- Joins the tails of two neighbouring motor coils in series.
- The tails are 1.32 mm copper, 1.42 over enamel, parallel, both at radius 52 from the shaft axis and 15° apart. They are soldered.
- Current: 13.8 A lasting, up to 46 A for a second.
- Below lies a flat plastic disc. An insulating disc reaching radius 49 lies 1.0 mm above that.
- Inward, at the same level, a bare ring at another potential ends at radius 47. Keep at least 1.5 mm from it.
- Everything is potted in epoxy afterwards and may reach 145 °C.
- Quantity: 12,000 a year.

Two points at radius 52 and 15° apart are 13.6 mm from each other, so the link is a plain slot shape with a 1.6 mm hole at each end. At 12,000 a year a compound die in 1 mm copper strip makes it in one stroke, and tumbling takes off the burr.

The strip's 1 mm just fits under the insulating disc. The width is 5.5 mm. Between the holes that carries 13.8 A at 2.5 A/mm² and the short peak at 8.4, well below the wire's own density. Beside each hole 1.95 mm of copper remains for the solder to wet.

The inner edge comes to radius 48.8 at the middle, which leaves 1.8 mm to the bare ring. A link 6.5 mm wide would leave only 1.3. Both ends are alike, so it can't be fitted the wrong way round.

The model, in CadQuery:

```python
"""Coil link. The origin is midway between the holes, on the underside; x points outward, and the shaft's axis lies at x = -51.6."""

import math
import cadquery as cq

TEETH = 12
TAIL_R = 52
TAIL_HOLE = 1.6
BUS_T = 1
TAIL_STEP = 180 / TEETH


def polar(r, angle):
    return r * math.cos(math.radians(angle)), r * math.sin(math.radians(angle))


LINK_PITCH = 2 * polar(TAIL_R, TAIL_STEP / 2)[1]
LINK_W = 5.5

result = (
    cq.Workplane("XY")
    .slot2D(LINK_PITCH + LINK_W, LINK_W, 90)
    .extrude(BUS_T)
    .pushPoints([(0, -LINK_PITCH / 2), (0, LINK_PITCH / 2)])
    .circle(TAIL_HOLE / 2)
    .cutThruAll()
)
```
